- Stem of a mirror monitor, between two ball joints; 30,000 a year, in full view.
- Datum: the stem's middle, Z along it; mm.
- Balls: 15 diameter, hardened, centres at Z ±16.5, with necks 6.1 thick pointing outward. Each must tilt at least 20 degrees every way and then meet a firm stop.
- Inside: two plastic cups, 15.75 across, and a spring between them that pushes the balls outward with 440 N. Everything is put in before the ends are closed.
- This part must hold the balls in and give each a smooth seat to rub on.
- Load: a person hanging on the mirror puts 10 N m on one joint at its stop.
- Outside diameter at most 22.
- -20 to 80 C.

Screwed end caps would need threads and could work loose, so I close the tube itself: both ends are swaged over the balls. That wants ductile steel. Stock S235 tube, 19.05 x 1.5 mm, leaves a 16.05 mm bore that clears ball and cups.

The swaged lip lies on the ball from about 70 degrees off the axis to 46. There the mouth is 10.8 mm wide, so a 15 mm ball cannot leave, and the neck meets its edge at 22 degrees. The wall thickens to 2.2 mm at the rim as the metal is drawn in. The finished stem is 46.5 mm long, with 8 mm shoulder radii.

In bending, 10 N m on 337 mm³ is only 30 MPa. The rim is the weak spot: at the stop the neck bears on it with up to 10 N m / 6.9 mm, about 1.5 kN, and may dent it, which needs a test. Paint follows swaging, which would crack it.

The part in CadQuery (millimetres):

```python
"""Tube. Along Z, swaged over balls at +-BALL_SPAN / 2; the mouth stops the neck at TILT."""

from math import asin, cos, degrees, radians, sin, sqrt
import cadquery as cq

FOOT_BALL = -76.5
TUBE_D = 19.05
TUBE_END_R = 8
NECK_D = 6
HEAD_BALL, TUBE_WALL, SWAGE_T, TILT = -43.5, 1.5, 2.2, 22
BALL_D = 15
STUD_FIT = 0.1
BALL_SPAN = HEAD_BALL - FOOT_BALL

ball, centre, outer, bore = BALL_D / 2, BALL_SPAN / 2, TUBE_D / 2, TUBE_D / 2 - TUBE_WALL
mouth = TILT + degrees(asin((NECK_D + STUD_FIT) / BALL_D))
on_ball = lambda angle, r=ball: (r * sin(radians(angle)), centre + r * cos(radians(angle)))
rim = on_ball(mouth, ball + SWAGE_T)
shoulder = rim[1] - sqrt(TUBE_END_R**2 - (rim[0] - outer + TUBE_END_R) ** 2)

half = (
    cq.Workplane("XZ")
    .moveTo(*on_ball(70))
    .lineTo(bore, centre)
    .lineTo(bore, 0)
    .lineTo(outer, 0)
    .lineTo(outer, shoulder)
    .tangentArcPoint(rim, relative=False)
    .lineTo(*on_ball(mouth))
    .threePointArc(on_ball(60), on_ball(70))
    .close()
    .revolve(360, (0, 0, 0), (0, 1, 0))
)
tube = half.union(half.mirror("XY"))

result = tube
```
